Each tipping cylinder on our model truck has an eye at both ends, and both eyes must stay on the cylinder's line beside the frame. Something has to fill the space on the pin between the eye and the steel plate next to it. There are four such places a truck, so 800 a year.

The pins are steel, 5.96 mm across. Both eyes are 8 mm wide, and the narrower one's flat side is about 9 mm across. Measured from the plate's face, the eye begins 5.0 mm out at the lower pin and 5.5 mm out at the upper one. One piece should serve both.

At the bottom the eye rocks about 5°. At the top the body turns roughly 50° against it. Cylinder thrust, 340 N, goes through the pin and not through this piece; it sees only light side pushes. Nobody will oil it, and there is sand about.

The tighter place sets the length. With 5.0 mm at the lower pin I make the piece 4.9 mm long, so the eye keeps 0.1 mm of play and cannot bind. The same piece leaves 0.6 mm at the upper pin, which is harmless there.

It is a plain ring of brass, since it rubs on steel without oil. Bar is drilled and the rings are parted off, with nothing more to machine.

A 6.1 mm bore turns freely on the 5.96 mm pin. The outside is 9 mm, giving a wall of nearly 1.5 mm. The ring then matches the narrower eye's flat side and does not stick out past it to catch sand. As it only takes side pushes, no shoulder or flange is needed, and it can go on either way round.

CAD program (CadQuery, mm):

```python
"""Hoist spacer."""

import cadquery as cq

HOIST_Y = 52
PIN_D = 6
EYE_W = 8
RAIL_Y = 39
RAIL_T = 4
RAIL_OUT = RAIL_Y + RAIL_T

SPACER_L = HOIST_Y - EYE_W / 2 - RAIL_OUT - 0.1


def make_hoist_spacer():
    return cq.Workplane("XY").circle(9 / 2).circle((PIN_D + 0.1) / 2).extrude(SPACER_L)


result = make_hoist_spacer()
```
